On a subsea arm, the hydraulic motor that turns the jaw lies open between two side plates 70 mm apart, and its back needs shielding from knocks. Measured from the elbow pin along the forearm, the motor runs from 76 to 176 mm. It is 60 mm across, and its crown lies 4 mm below the top of the wrist housing. That housing follows from 188 to 284 mm, with M5 threads at 225 and 245 mm, 27 mm to either side of the middle. The side plates stand 4 mm above its top. A hose guard 64 mm wide lies on the cover, held by M6 screws at 86 and 148 mm with nuts 7 mm high underneath. There is no working load beyond hoses and debris. Twelve a year, for use in sea water.

A flat plate is enough, laser-cut from 4 mm aluminium 6061-T6, deburred and anodised. That thickness brings it flush with the side plates' edges, so its own edges catch no rope.

It is 69.6 mm wide, 0.2 mm clear of each side plate, and runs from 70 to 284 mm, over the whole motor and housing. Four 5.5 mm holes at the housing's threads hold it.

The guard's four 6.6 mm holes stand 24 mm off the middle. On the centre line a 7 mm nut would strike the motor, which has only 4 mm above its crown. At 24 mm the round case has fallen away, and about 3 mm remains beside the nut. All holes are round and cut with the outline, so the part needs no second set-up.

CAD program (CadQuery, mm):

```python
"""Forearm cover."""

import cadquery as cq

SIDES = (1, -1)
CLEAR = {3: 3.2, 4: 4.5, 5: 5.5, 6: 6.6, 8: 9, 10: 11}
ARM_GAP = 50
ARM_T = 10
ARM_W = ARM_GAP + 2 * ARM_T
COVER_X, COVER_T = 70, 4
GUARD_SCREWS = [(x, s * 24) for x in (86, 148) for s in SIDES]
HOUSING_X = 188
HOUSING_L = 96
COVER_SCREWS = [(s * 27, h) for s in SIDES for h in (37, 57)]

WRIST_FRONT = HOUSING_X + HOUSING_L

result = (
    cq.Workplane("XY", origin=(COVER_X, 0, 0))
    .box(WRIST_FRONT - COVER_X, ARM_W - 0.4, COVER_T, centered=(False, True, False))
    .edges("|Z")
    .fillet(2)
    .faces(">Z")
    .workplane(origin=(0, 0, 0))
    .pushPoints([(HOUSING_X + h, y) for y, h in COVER_SCREWS])
    .hole(CLEAR[5])
    .faces(">Z")
    .workplane(origin=(0, 0, 0))
    .pushPoints(GUARD_SCREWS)
    .hole(CLEAR[6])
)
```
